This is the moving part of a recliner actuator: it turns a lead screw's rotation into 1,500 N of push or 1,000 N of pull on the chair's links.

Datum: the screw's axis, at the part's middle. The screw is Tr 14 x 6 P3, right-handed. Round it lies an aluminium rail, 30 mm wide, from 12 mm below the axis to 21 mm above, with 1.6 mm walls and an 11.6 mm slot in its underside. The part slides on it at about 26 mm/s, greased.

The links bear on two faces 92 mm apart, each with two 6.3 mm forming screws level with the axis, 18 mm either side of the middle. They carry all weight.

Inside the rail, two limit switches leave free height up to 9.9 mm above the axis. Their plungers, 13.1 mm above it, point sideways, to the program's -y, with tips 5.6 mm off centre, and must be pressed about 2 mm towards the centre when one is 10 mm from the middle. On that side the switches end 2.2 mm off centre; from there out to 11.5 mm, the room is free up to their board, 16.3 mm above the axis. 200,000 a year.

A nut inside the rail has to push links outside it, and the slot is the only way through. I make nut, guide and link mounts as one acetal moulding, which slides on both steel and anodised aluminium.

The nut is 18.6 mm outside, just under the switches. Its thread, 28 mm long, has about nine pitches of 55 mm² after draft: 1,500 / 510 = 2.9 MPa. It is turned after moulding, so the mould needs no unscrewing core.

Two webs, 3 mm thick and 64 mm long, pass through the slot: 1,500 / (2 x 3 x 64) is about 4 MPa. The tunnel leaves 0.2 mm a side in the middle and 0.5 mm towards its ends, because it is cored from both.

The wings are hollow, with six ribs a side at 12 mm pitch, so walls stay thin. Each has two bosses, 12.6 mm across, with 27.5 mm deep holes for the links' screws. A cam beside the nut has a flat 10 mm to each side of the middle, then ramps that bring the plungers in gently.

The model, in build123d:

```python
"""Slider."""

import math
from build123d import *

RIB_DRAFT = 0.5
LEAD_IN = 0.6
SLIDE_PLAY = 0.2
SCREW_PITCH = 3
SCREW_LEAD = 6
FLANK_ANGLE = 30
NUT_BORE, NUT_ROOT_D, NUT_GROOVE = 11, 14.5, 1.2
RAIL_W, RAIL_BOTTOM, RAIL_TOP, RAIL_CORNER = 30, -12, 21, 1.5
SLIDER_L, SLIDER_W, BAND_W, BAND_TOP = 64, 92, 36, 24
BAYS, FIN_T, END_FIN_T, FIN_PITCH, FIN_ROOT_TOP, FIN_TIP_TOP, FIN_BOTTOM = 5, 3, 3.5, 12, 21, 15, -18
WING_TOP, WING_BOTTOM, VENT_AT, VENT_D = 11.5, -15, (22, 21), 2.6
WING_WALL, FIXING_D, FIXING_BOSS_D, FIXING_L, FIXING_SPAN = 2.2, 5, 12.6, 27.5, 3 * FIN_PITCH
NUT_D, NUT_THREAD_L, NUT_CLEAR_D, WEB_T, CHANNEL_W, CHANNEL_Z = 18.6, 28, 14.7, 3, 5, -11.5
NUT_STEP, NUT_START = NUT_THREAD_L - SLIDER_L / 2, -SLIDER_L / 2 - SCREW_LEAD - SCREW_PITCH / 2
CAM_FACE, CAM_T, CAM_TOP, CAM_DWELL, CAM_RAMP, CAM_RISE = -3.4, 4, 15.1, 10, 6.5, 3
ALONG_X, TO_FRONT = Plane.YZ, Plane.XZ
TO_BACK = Plane((0, 0, 0), x_dir=(1, 0, 0), z_dir=(0, 1, 0))


def slope(length, angle=RIB_DRAFT):
    return length * math.tan(math.radians(angle))


def rect(u0, u1, v0, v1, corner=0):
    with BuildSketch() as sketch:
        with Locations(((u0 + u1) / 2, (v0 + v1) / 2)):
            Rectangle(abs(u1 - u0), abs(v1 - v0))
        if corner:
            fillet(sketch.vertices(), corner)
    return sketch.sketch


def disc(d, at=(0, 0)):
    with BuildSketch() as sketch:
        with Locations(at):
            Circle(d / 2)
    return sketch.sketch


def outline(*points):
    """A closed outline through (u, v); (u, v, r) rounds that corner."""
    with BuildSketch() as sketch:
        add(Face(Wire.make_polygon([p[:2] for p in points])))
        for u, v, r in (p for p in points if len(p) == 3):
            fillet(sketch.vertices().sort_by_distance((u, v, 0))[0], r)
    return sketch.sketch


def drafted(profile, wide, narrow, plane=Plane.XY, angle=RIB_DRAFT, mode=Mode.ADD):
    """Extrudes a profile along the plane's normal from the level wide to the level narrow, with draft."""
    with BuildPart() as feature:
        extrude(profile, amount=abs(narrow - wide), dir=(0, 0, 1), taper=angle)
        if narrow < wide:
            mirror(about=Plane.XY, mode=Mode.REPLACE)
    add(feature.part.moved(plane.location * Pos(0, 0, wide)), mode=mode)


def straight(profile, start, end, plane=Plane.XY, mode=Mode.ADD):
    drafted(profile, start, end, plane, 0, mode)


def turned(*points, at=Location(), mode=Mode.ADD):
    """Revolves an outline of (radius, z) about z."""
    with BuildPart() as feature:
        revolve(outline(*points).moved(Plane.XZ.location), Axis.Z)
    add(feature.part.moved(at), mode=mode)


def groove_turn(root_r, open_r, root_width, angle, lead):
    """One right-hand turn of a trapezoidal groove that starts on +x at z = 0."""
    flare = abs(open_r - root_r) * math.tan(math.radians(angle / 2))
    half = root_width / 2
    section = outline((root_r, -half), (open_r, -half - flare), (open_r, half + flare), (root_r, half))
    return Solid.sweep(section.moved(Plane.XZ.location).face(), Edge.make_helix(lead, lead, root_r), is_frenet=True)


def rail_outline(grow=0):
    return rect(-RAIL_W / 2 - grow, RAIL_W / 2 + grow, RAIL_BOTTOM - grow, RAIL_TOP + grow, RAIL_CORNER + grow)


def slider_block():
    """The outside of band and wings, before the bays between the ribs are sunk."""
    band, tip = BAND_W / 2, SLIDER_W / 2
    half = [(tip, FIN_BOTTOM), (tip, FIN_TIP_TOP), (band, FIN_ROOT_TOP), (band - 0.05, BAND_TOP, 1.5)]
    with BuildPart() as block:
        straight(outline(*half, *[(-p[0], *p[1:]) for p in reversed(half)]), -SLIDER_L / 2, SLIDER_L / 2, ALONG_X)
    return block.part


def slider_bays():
    edge = SLIDER_L / 2 - END_FIN_T
    middles, half = [(k - (BAYS - 1) / 2) * FIN_PITCH for k in range(BAYS)], (FIN_PITCH - FIN_T) / 2
    return [(max(x - half, -edge), min(x + half, edge)) for x in middles]


def slider_tunnel():
    """The rail's way through the +x half, round the nut, its two webs and the switch cam."""
    half, web = SLIDER_L / 2, CHANNEL_W / 2
    with BuildPart() as tunnel:
        drafted(rail_outline(SLIDE_PLAY + slope(half)), half, 0, ALONG_X)
        drafted(rail_outline(SLIDE_PLAY + slope(half) + LEAD_IN), half, half - LEAD_IN - 0.1, ALONG_X, 45)
        drafted(rect(-web - 1, web + 1, CHANNEL_Z - slope(half), 0), half, 0, ALONG_X)
        drafted(disc(NUT_D), 0, half, ALONG_X, mode=Mode.SUBTRACT)
        for side in (-1, 1):
            drafted(rect(side * web, side * (web + WEB_T), WING_BOTTOM, -NUT_D / 4), 0, half, ALONG_X, mode=Mode.SUBTRACT)
        for x, drop in ((0, 0), (CAM_DWELL, 0), (CAM_DWELL + CAM_RAMP, CAM_RISE)):
            with BuildSketch(ALONG_X.offset(x)):
                add(rect(CAM_FACE - CAM_T + slope(x), CAM_FACE - drop - slope(x), NUT_D / 4, CAM_TOP - slope(x)))
        loft(ruled=True, mode=Mode.SUBTRACT)
    return tunnel.part


def flank_cores():
    """In the +y wing: two bosses on ribs for the 6.3 mm forming screws of the chair's links, and two rows of pockets."""
    tip, band, r, web = SLIDER_W / 2, BAND_W / 2, FIXING_D / 2, WING_WALL / 2
    fixings = [(-FIXING_SPAN / 2, 0), (FIXING_SPAN / 2, 0)]
    with BuildPart() as cores:
        for x0, x1 in slider_bays():
            for low, high in ((WING_BOTTOM + WING_WALL, -web), (web, WING_TOP - WING_WALL)):
                drafted(rect(x0 - 0.4, x1 + 0.4, low, high, 0.6), -tip, -band, TO_FRONT)
        for at in fixings:
            drafted(disc(FIXING_BOSS_D, at), -band, -tip, TO_FRONT, mode=Mode.SUBTRACT)
            turned((0, 0), (r + 0.7, 0), (r + 0.12, -0.6), (r - 0.12, -FIXING_L), (0, -FIXING_L), at=Pos(at[0], tip, 0) * TO_BACK.location)
    return cores.part


def nut_core(start, end, d):
    with BuildPart() as core:
        turned((0, start), (d / 2 + slope(abs(end - start)), start), (d / 2, end), (0, end), at=ALONG_X.location * Rot(0, 0, 90))
    return core.part


def slider_skin():
    band, tip = BAND_W / 2, SLIDER_W / 2 + 2
    with BuildPart() as skin:
        add(slider_block())
        for x0, x1 in slider_bays():
            for side in (-1, 1):
                drafted(rect(x0, x1, side * band, side * tip), FIN_ROOT_TOP, WING_TOP, mode=Mode.SUBTRACT)
            drafted(rect(x0, x1, -tip, tip), FIN_BOTTOM, WING_BOTTOM, mode=Mode.SUBTRACT)
        x, y = VENT_AT
        for side in (-1, 1):
            drafted(disc(VENT_D, (x, side * y)), WING_TOP, WING_TOP - WING_WALL - 1, mode=Mode.SUBTRACT)
    return skin.part


def slider_blank():
    """As moulded, with the nut's bore still plain."""
    tunnel, cores = slider_tunnel(), flank_cores()
    with BuildPart() as blank:
        add(slider_skin())
        add([tunnel, tunnel.mirror(Plane.YZ), cores, cores.mirror(Plane.XZ)], mode=Mode.SUBTRACT)
        add([nut_core(SLIDER_L / 2, NUT_STEP, NUT_CLEAR_D), nut_core(-SLIDER_L / 2, NUT_STEP, NUT_BORE)], mode=Mode.SUBTRACT)
    return blank.part


groove = groove_turn(NUT_ROOT_D / 2, NUT_BORE / 2 - 0.2, NUT_GROOVE, FLANK_ANGLE, SCREW_LEAD).moved(ALONG_X.location)
with BuildPart() as slider:
    add(slider_blank())
    with Locations(*[(NUT_START + x, 0, 0) for x in range(0, NUT_THREAD_L + SCREW_LEAD + SCREW_PITCH, SCREW_PITCH)]):
        add(groove, mode=Mode.SUBTRACT)

result = slider.part
```
